Please design a stiffener for the underside of a 5 mm steel plate that carries a fan turning at 57.5 revolutions a second. Without help the plate would flex and let the fan shake.

The rib runs from left to right, 260 mm behind the cabinet's axis, in line with two M8 bolts that stand 339 mm to either side. It hangs through a 652 mm square opening. The fan's housing covers the plate above. In front, a round filter reaches to 252 mm behind the axis.

Two other ribs, 4 mm thick and 80 mm deep, cross it at right angles, 260 mm to either side of its middle. They are fitted from below, and each is slotted for this rib over its upper 40 mm.

Its share of the fan's weight and the air pressure is about 280 N, taken at midspan. The air around it is oily, at 5 to 40 °C. Plan for 400 a year.

Stiffness decides this part, so I set a flat strip on edge: mild steel S235, 4 mm thick and 80 mm deep. Its second moment is 4 x 80³ / 12 = 171,000 mm⁴. The whole 652 mm width of the 5 mm plate has only 6,800 mm⁴, so the rib is 25 times as stiff as the plate it supports.

It is 644 mm long, which leaves 4 mm at each end to the opening's edge and brings the stiffening close to the bolts. Its front face is 6 mm clear of the filter.

Two notches in the lower edge, 40 mm deep and 4.2 mm wide, let the crossing ribs slide up into it, so that all of them reach the plate. The notches are why it is laser-cut and not just sawn.

Stress is low. At midspan 280 x 644 / 4 over 4,267 mm³ gives 11 MPa. The notches stand near the ends, where the bending is small: about 8 MPa on the remaining 40 mm.

CAD program (CadQuery, mm):

```python
"""Back rib."""

import cadquery as cq

BAR = 4
FLANGE_BOLT_PITCH = 260
PLATE_RIB_H, PLATE_RIB_L = 80, 644
TAB_PLAY = 0.1
UP = (True, True, False)


def flat_rib(length, height, *crossings):
    """Ribs are halved into each other where they cross."""
    rib = cq.Workplane("XY").box(length, BAR, height, centered=UP)
    notches = (
        cq.Workplane("XY")
        .pushPoints([(x, 0) for x in crossings])
        .rect(BAR + 2 * TAB_PLAY, BAR)
        .extrude(height / 2)
    )
    return rib.cut(notches)


result = flat_rib(PLATE_RIB_L, PLATE_RIB_H, -FLANGE_BOLT_PITCH, FLANGE_BOLT_PITCH)
```
